A ball screw's bearing pair is preloaded by a nut on the screw's M12 × 1 journal, which must then hold its setting under 2.1 kN of thrust in either direction. The nut presses on a spacer whose contact face runs from 12.7 to 15.4 mm diameter; from that face outward, a fixed ring with a 23 mm bore surrounds the first 0.5 mm, and a belt pulley begins at 14 mm. A fitter sets it with an open spanner before the belt housing goes on, and 300 are used each year.

A nut face that is not square would bend the slender journal. The thread and the seat face are therefore cut in one chucking, from C45, which is then blackened. If both ends looked alike, a fitter could put the nut on back to front, with the face from the second chucking on the spacer. The outer face therefore has a turned groove as a mark, 17 mm in diameter, 0.5 mm wide and 0.3 mm deep, which the fitter turns toward the pulley. The spacer's contact area is about 60 mm², so the thrust adds 2,088 / 60 = 35 MPa.

The outside is 22 mm, which turns inside the 23 mm ring with 0.5 mm to spare all round. At 10 mm long the nut has ten turns of thread and stays 4 mm from the pulley.

Two milled flats, 19 mm across, take the spanner. A radial M4 thread at mid-length, in the round side between the flats, holds a set screw that locks the nut. A brass-tipped screw spares the journal's thread.

The part in CadQuery (millimetres):

```python
"""Locknut."""

import cadquery as cq

lead_in = 0.5
journal_d = 12
locknut_d, locknut_flats, locknut_t = 22, 19, 10
mark_d, mark_w, mark_depth = 17, 0.5, 0.3  # groove in the outer face
set_screw_d = 4

nut = (
    cq.Workplane("XY")
    .circle(locknut_d / 2)
    .extrude(locknut_t)
    .edges("%CIRCLE")
    .chamfer(lead_in)
    .intersect(cq.Workplane("XY").box(locknut_d, locknut_flats, locknut_t, centered=(True, True, False)))
    .cut(cq.Workplane("XY").circle(journal_d / 2).extrude(locknut_t))
)

locknut_tap = (
    cq.Workplane("YZ", origin=(locknut_d / 2, 0, locknut_t / 2))
    .circle(set_screw_d / 2)
    .extrude(-((locknut_d - journal_d) / 2 + 1))
)
nut = nut.cut(locknut_tap)

# The groove faces the pulley; the plain face, cut in one chucking with the thread, goes on the spacer.
groove = (
    cq.Workplane("XY", origin=(0, 0, locknut_t))
    .circle((mark_d + mark_w) / 2)
    .circle((mark_d - mark_w) / 2)
    .extrude(-mark_depth)
)
result = nut.cut(groove)
```
